Customers may leave supply bays empty. An open bay lets the neighbours' fans draw air back in, so it needs a closing piece, up to two a unit, 4,000 a year.

Datum: bay centre, bay floor and mouth plane, left and right seen from the unit's front. The bay is 80.6 mm wide and 41.08 mm high. The rail on the left ends flush with the mouth and has an M3 thread 43.8 mm left, 20 mm up. The right rail's face, 40.3 mm out, has a window 9 mm high, centred 29.5 mm up, from 6.7 to 21.7 mm in. Neighbouring supplies' heads begin 55 mm to either side. Beside an outer bay, a chassis wall stands 49 mm from the bay's centre and runs 57 mm back from the mouth.

A floor tab, 20 mm wide and 3.4 mm high, stands 15 mm left and 15 mm in. Earthing springs 68 mm wide press down 17.9 mm in and expect a surface 40 mm up. Fan suction is 1,000 Pa, about 3 N.

Suction of 3 N is trivial, so one screw is enough if the other side hooks in. The right rail's window is there for that.

The blank is 1.21 mm DC01 from a progressive die, tumbled and zinc plated. Its plate is 91.7 mm wide and rests on both rail ends; over the flanges it is 40 mm high. On the right a 7.5 mm wide hook is bent inward and then outward. It enters the window by 2.5 mm, with 0.3 mm between it and the window's edge. The installer hooks it in at a slant, swings it shut and drives the screw on the left, which is captive in a 5.5 mm hole.

Top and bottom flanges reach 19.8 mm into the bay. The top one is 72 mm wide, so all the earthing springs land on it. The bottom one is notched 26 mm wide to pass the floor tab. The slits that free the hook leave a small opening beside it, which I accept.

The model, in FreeCAD:

```python
"""Bay blank. Shuts an empty bay: it is hooked into the latch window, swung in and screwed down. The earthing springs press on its top flange.

x runs right from the bay's centre, y up from its floor and z into the bay. z = 0 is the plate's outer face, 1.21 outside the mouth."""

import FreeCAD as App
import Part
from FreeCAD import Vector

T, BEND = 1.21, 0.65  # 18 gauge steel and its inside radius
R = T + BEND
FERRULE = 5.5
BAY_PITCH, BAY_PLAY = 98, 0.3
BODY_W = 80
BODY_H = 40
HEAD_W = 86
KEY_X = -15
KEY_W = 20
LATCH_Z = 29.5
CATCH_Y = -6.7
CATCH_H = 9
TONGUE_END = CATCH_Y - 0.3
BLANK_X, BLANK_DEPTH, BLANK_FLANGE = (BAY_PLAY - BAY_PITCH / 2, HEAD_W / 2), 21, 72
BLANK_NOTCH = (KEY_W + 6, 12)  # the bottom flange passes the key
BLANK_SCREW, BLANK_SCREW_Z = 5.2, BODY_H / 2  # from the middle of the left guide, whose end it screws into
HOOK_W, HOOK_ROOT, HOOK_X, HOOK_SLIT = CATCH_H - 1.5, BODY_W / 2 - 6, BODY_W / 2 - 2, 1.5
HOOK_Z = 1.5 * T - TONGUE_END  # the hook enters the right guide's latch window by 2.5
HOOK_END = BODY_W / 2 + BAY_PLAY + 2.5


def bent_strip(points, width, outer, inner):
    """Extrude a sharp profile by the vector width and round its bends, given as indices of points."""
    strip = Part.Face(Part.makePolygon(points + points[:1])).extrude(width)
    for corners, radius in ((outer, R), (inner, BEND)):
        middles = [points[i] + width * 0.5 for i in corners]
        edges = [
            e for e in strip.Edges
            if any(e.CenterOfMass.distanceToPoint(m) < 1e-4 for m in middles)
        ]
        strip = strip.makeFillet(radius, edges)
    return strip


# the middle of the sheet with its two flanges
channel = bent_strip(
    [
        Vector(-BLANK_FLANGE / 2, y, z)
        for y, z in (
            (0, BLANK_DEPTH),
            (0, 0),
            (BODY_H, 0),
            (BODY_H, BLANK_DEPTH),
            (BODY_H - T, BLANK_DEPTH),
            (BODY_H - T, T),
            (T, T),
            (T, BLANK_DEPTH),
        )
    ],
    Vector(BLANK_FLANGE, 0, 0),
    outer=(1, 2),
    inner=(5, 6),
)

sheet = Part.makeBox(BLANK_X[1] - BLANK_X[0], BODY_H - 2 * R, T, Vector(BLANK_X[0], R, 0))

notch, depth = BLANK_NOTCH
key_notch = Part.makeBox(notch, T, BLANK_DEPTH - depth, Vector(KEY_X - notch / 2, 0, depth))
slit_w = HOOK_W + 2 * HOOK_SLIT
slit = Part.makeBox(HEAD_W - HOOK_ROOT, slit_w, T, Vector(HOOK_ROOT, LATCH_Z - slit_w / 2, 0))

# the hook, bent into the bay and then outwards
hook = bent_strip(
    [
        Vector(x, LATCH_Z - HOOK_W / 2, z)
        for x, z in (
            (HOOK_ROOT, 0),
            (HOOK_X + T / 2, 0),
            (HOOK_X + T / 2, HOOK_Z - T / 2),
            (HOOK_END, HOOK_Z - T / 2),
            (HOOK_END, HOOK_Z + T / 2),
            (HOOK_X - T / 2, HOOK_Z + T / 2),
            (HOOK_X - T / 2, T),
            (HOOK_ROOT, T),
        )
    ],
    Vector(0, HOOK_W, 0),
    outer=(1, 5),
    inner=(2, 6),
)

screw_hole = Part.makeCylinder(FERRULE / 2, T, Vector(BLANK_SCREW - BAY_PITCH / 2, BLANK_SCREW_Z, 0))

result = sheet.fuse(channel).cut(key_notch).cut(slit).fuse(hook).cut(screw_hole).removeSplitter()
Part.show(result)
```
